A motor drives the innermost of three nested shafts in a robot's forearm, and this part joins the two. Distances run from the motor's flange along its shaft.

- Motor shaft: 19 mm across, shoulder at 5 mm, end at 55 mm. Its key is 6 mm wide, stands 2.5 mm proud and lies at 10 to 42 mm. The motor slides in last.
- Driven shaft: 15 mm across, begins at 59 mm, with two flats 11.96 mm apart for 20 mm. It must not come loose or rattle.
- Ball bearing 30 x 42 x 7 at 26 to 33 mm, pressed on from the driven end; its inner ring is 33.8 mm across.
- From 33 to 81 mm a hollow hub with a 38 mm bore turns round the part.
- 10 Nm both ways at 3,700 rpm. Tightening the motor must not load the bearing.
- 1,000 a year.

The part is turned from C45, with a bore from each end. It runs from 6.5 to 79 mm and so ends 1.5 mm short of the motor's shoulder: the motor's screws can't push on the bearing.

The 19 mm bore has a keyway with 0.3 mm of room over the key, so the motor slides in. The other bore is 20 mm long with flats 12 mm apart, and an M6 set screw presses on the driven shaft's flat. Retaining compound fills the 0.04 mm of play round that shaft, and locking fluid holds the screw.

The bearing seat is 30.012 mm, ahead of a 33 mm shoulder that touches only the inner ring. The land that the ring passes first is eased to 29.85 mm. Beyond the bearing the hub grows to 40 mm, with 7.7 mm over the keyway. Under the bearing only 2.7 mm remains, enough for a key force of 10 / 0.0095 = 1.05 kN.

The model, in build123d:

```python
"""Coupling. z runs from the driven end toward the motor, whose flange lies at z 79: a distance from the flange is 79 less z."""

import math
from collections import namedtuple
from build123d import *

UP = Rot(0, 0, 0)
TO_X = Rot(0, 90, 0)
PITCH = {3: 0.5, 4: 0.7, 5: 0.8, 6: 1, 8: 1.25, 10: 1.5, 12: 1.75, 16: 2, 20: 2.5}  # ISO 261, coarse
LEAD_IN = 0.6  # chamfer on seats, spigots and shaft ends
Holes = namedtuple("Holes", "places d depth kind pitch", defaults=("drill", None))
Turned = namedtuple("Turned", "start outside inside seal_end", defaults=((), 0))
Motor = namedtuple("Motor", "side length flange pilot circle screw shaft reach key rise thread cap extra", defaults=(0,))
Reducer = namedtuple("Reducer", "d pilot carrier bore length flange circle count screw out_circle out_count out_screw sunk")


def spin(angle):
    return Rot(0, 0, angle)


def radial(r, angles, heights):
    return [spin(a) * Pos(r, 0, z) * TO_X for a in angles for z in heights]


FOREARM_LENGTH = 820
ELBOW_MOTOR = Motor(160, 285, 14, 130, 165, 10, 28, 58, 8, 3, 10, 28)  # IEC 60072 flange FF165
WRIST_MOTOR = Motor(156, 180, 13, 130, 165, 10, 19, 55, 6, 2.5, 6, 3)  # IEC 60072 flange FF165
COLLAR = 5
KEY, OVER_KEY = (10, 42), 0.3  # where its key begins and ends, from the flange; room over the key in a hub
REDUCERS = {
    "A1": Reducer(400, 340, 280, 130, 130, (59, 89), 372, 12, 12, 240, 12, 16, 0),
    "A2": Reducer(340, 285, 236, 36, 150, (25, 55), 318, 12, 12, 180, 12, 16, 0),
    "A3": Reducer(246, 200, 165, 92, 92, (22, 42), 224, 16, 10, 138, 12, 12, 0),
    "A4": Reducer(170, 142, 116, 58, 72, (48, 60), 156, 12, 6, 94, 8, 8, 9),
    "A5": Reducer(140, 116, 90, 32, 40, (30, 40), 128, 12, 5, 72, 12, 6, 7),
    "A6": Reducer(122, 96, 76, 28, 60, (14, 24), 109, 12, 5, 46, 6, 8, 0),
}
R1, R2, R3, R4, R5, R6 = REDUCERS.values()
FLATS = {15: 12, 20: 17, 25: 22, 30: 27, 40: 37}  # across the two driving flats of a shaft end
REDUCER_ROOM = 0.1
SLIP = 0.04
SNUG = 0.012
EASED = 0.15
SUNK_HEAD = 11.2
SEAL_LEAD, CABLE_FLARE = (3, 9), (3, 8)  # across and along: the cone that opens the seal's lip, and the mouth at a guide tube's other end
FOREARM_REAR = -146
BELT_PITCH = 10
PULLEY_FACE = 13
LARGE_PULLEY = 24
BELT_CORD = 0.93
BELT_HOUSING_H = 67
MOTOR_PLATE_T = 12
MOTOR_FACE = BELT_HOUSING_H + MOTOR_PLATE_T


def over_teeth(teeth):
    return round(teeth * BELT_PITCH / math.pi - 2 * BELT_CORD, 1)


MOTOR_PULLEYS = {name: Turned(COLLAR, [(42, rim - 2), (80, rim), (over_teeth(LARGE_PULLEY), rim + PULLEY_FACE)], [(19, rim + PULLEY_FACE)])
                 for name, rim in (("Long motor pulley", 47), ("Motor pulley", 26))}  # each stops on its shaft's shoulder
END_ROOM = 1.5
COUPLING_END = MOTOR_FACE - COLLAR - END_ROOM
COUPLING = Turned(0, [(30 - EASED, 45), (30 + SNUG, 53), (33, 56), (40, COUPLING_END)], [(FLATS[15], 20), (19, COUPLING_END)])
SET_SCREWS = {  # hub, radius of the key or flat that they bear on, angle, z
    "A3 pinion": (48, ELBOW_MOTOR.shaft / 2 + ELBOW_MOTOR.rise, 0, (20, 34)), **dict.fromkeys(MOTOR_PULLEYS, (42, WRIST_MOTOR.shaft / 2 + WRIST_MOTOR.rise, 0, (17,))),
    "A4 pulley": (60, (FLATS[40] - REDUCER_ROOM) / 2, 90, (-37,)), "A5 pulley": (45, (FLATS[25] - SLIP) / 2, 90, (-13,)), "Coupling": (30, (FLATS[15] - SLIP) / 2, 90, (12,))}
SET_SCREW_HOLES = {name: Holes(radial(hub / 2, (angle,), zs), 6, hub / 2 - r, "nut") for name, (hub, r, angle, zs) in SET_SCREWS.items()}
A5_APEX, A6_APEX, A4_OUTPUT = -180, -150, -243  # along A4, from the wrist centre
WRIST_CENTRE = FOREARM_LENGTH - FOREARM_REAR
Shaft = namedtuple("Shaft", "d bore start end rear_flats front_flats room", defaults=(SLIP,))  # z forward from the forearm's rear face
SHAFTS = {"A4": Shaft(40, 32, 26, WRIST_CENTRE + A4_OUTPUT - R4.length + 24, 22.5, 24, REDUCER_ROOM),
          "A5": Shaft(25, 17, 2, WRIST_CENTRE + A5_APEX - 42, 22, 21),
          "A6": Shaft(15, 0, -20, WRIST_CENTRE + A6_APEX + 47, 20, 23)}


def outline(points, plane=Plane.XY):
    """A closed sketch through (u, v) or (u, v, fillet radius)."""
    with BuildSketch(plane) as sketch:
        with BuildLine():
            Polyline(*[p[:2] for p in points], close=True)
        make_face()
        for u, v, radius in (p for p in points if len(p) == 3):
            fillet(sketch.vertices().sort_by_distance((u, v))[0], radius)
    return sketch.sketch


def spun(points, place=UP):
    """The solid that an outline of (radius, z) sweeps about the place's z."""
    with BuildPart() as solid:
        revolve(place * outline(points, Plane.XZ), axis=place.z_axis)
    return solid.part


def contour(start, steps, way, end):
    """(radius, z) along the steps of a turned shape, with a lead-in on each edge that stands out. way: 1 outside, -1 inside."""
    points, sizes = [], [-way * math.inf, *(d for d, _ in steps), -way * math.inf if steps[-1][1] == end else 0]
    for before, after, (d, z) in zip(sizes, sizes[2:], steps):
        r, low = d / 2, d / 2 - way * LEAD_IN
        points += [(low, start), (r, start + LEAD_IN)] if way * (d - before) > 3 * LEAD_IN else [(r, start)]
        points += [(r, z - LEAD_IN), (low, z)] if way * (d - after) > 3 * LEAD_IN else [(r, z)]
        start = z
    return points


def with_cone(points, across, along):
    """The contour with a long cone in place of its first lead-in."""
    (_, z), (r, _) = points[:2]
    return [(r + across, z), (r, z + along), *points[2:]]


def contours(shape):
    """Outside and inside of a turned shape, both with z rising. A guide tube has its seal's cone at one end and a flared mouth at the other."""
    end = shape.outside[-1][1]
    outside, inside = contour(shape.start, shape.outside, 1, end), contour(shape.start, shape.inside, -1, end) if shape.inside else []
    if way := -shape.seal_end:
        outside, inside = with_cone(outside[::way], -SEAL_LEAD[0], way * SEAL_LEAD[1])[::way], with_cone(inside[::-way], CABLE_FLARE[0], -way * CABLE_FLARE[1])[::-way]
    return outside, inside


def turn(shape):
    """Revolves a turned shape in the part that is being built."""
    outside, inside = contours(shape)
    end, floor = outside[-1][1], inside[-1][1] if inside else shape.start
    revolve(outline(outside + ([(0, end), (0, floor)] if floor < end else []) + inside[::-1], Plane.XZ), axis=Axis.Z)


def cut(*solids):
    add([solid for shape in solids for solid in shape.solids()], clean=False, mode=Mode.SUBTRACT)


def pilot_hole(holes):
    """Diameter and full depth of the drill that makes or prepares these holes."""
    if holes.kind in ("tap", "nut"):
        pitch = holes.pitch or PITCH[holes.d]
        return round(holes.d - pitch + 0.01, 1), holes.depth + 3 * pitch
    if holes.kind in ("ream", "socket"):
        return round(holes.d) - (0.2 if holes.d <= 13 else 0.5), holes.depth + (holes.kind == "ream")
    return holes.d, holes.depth


def drill(*tables):
    tools = []
    for holes in tables:
        (d, depth), r = pilot_hole(holes), holes.d / 2
        full = holes.depth + (2 * (holes.pitch or PITCH[holes.d]) if holes.kind == "nut" else 0)
        point = 0 if holes.kind == "flat" or d > 25 else 0.3 * d
        mouth = [(0, 0), (SUNK_HEAD / 2, 0), (r, r - SUNK_HEAD / 2)] if holes.kind == "sunk" else [(0, z := 0.6 * (holes.kind in ("ream", "socket"))), (r, z)]
        tool = spun([*mouth, (r, -full), *([(d / 2, -full), (d / 2, -depth)] if depth > full else []), (0, -depth - point)])
        tools += [place * tool for place in holes.places]
    cut(*tools)


def cut_keyway(motor, start, end):
    """DIN 6885, toward x."""
    with Locations((0, 0, start)):
        Box(motor.shaft / 2 + motor.rise + OVER_KEY, motor.key, end - start, align=(Align.MIN, Align.CENTER, Align.MIN), mode=Mode.SUBTRACT)


def flatted(d, z=0):
    """The section of a hub's bore with two driving flats."""
    with BuildSketch(Plane.XY.offset(z)) as sketch:
        Circle(d / 2 + SLIP / 2)
        Rectangle(2 * d, FLATS[d], mode=Mode.INTERSECT)
    return sketch.sketch


def cut_flatted_bore(d, start, end):
    extrude(flatted(d, start), end - start, mode=Mode.SUBTRACT)


with BuildPart() as coupling:
    turn(COUPLING)
    cut_flatted_bore(SHAFTS["A6"].d, 0, COUPLING.inside[0][1])
    cut_keyway(WRIST_MOTOR, MOTOR_FACE - KEY[1] - 1, COUPLING_END)
    drill(SET_SCREW_HOLES["Coupling"])

result = coupling.part
```
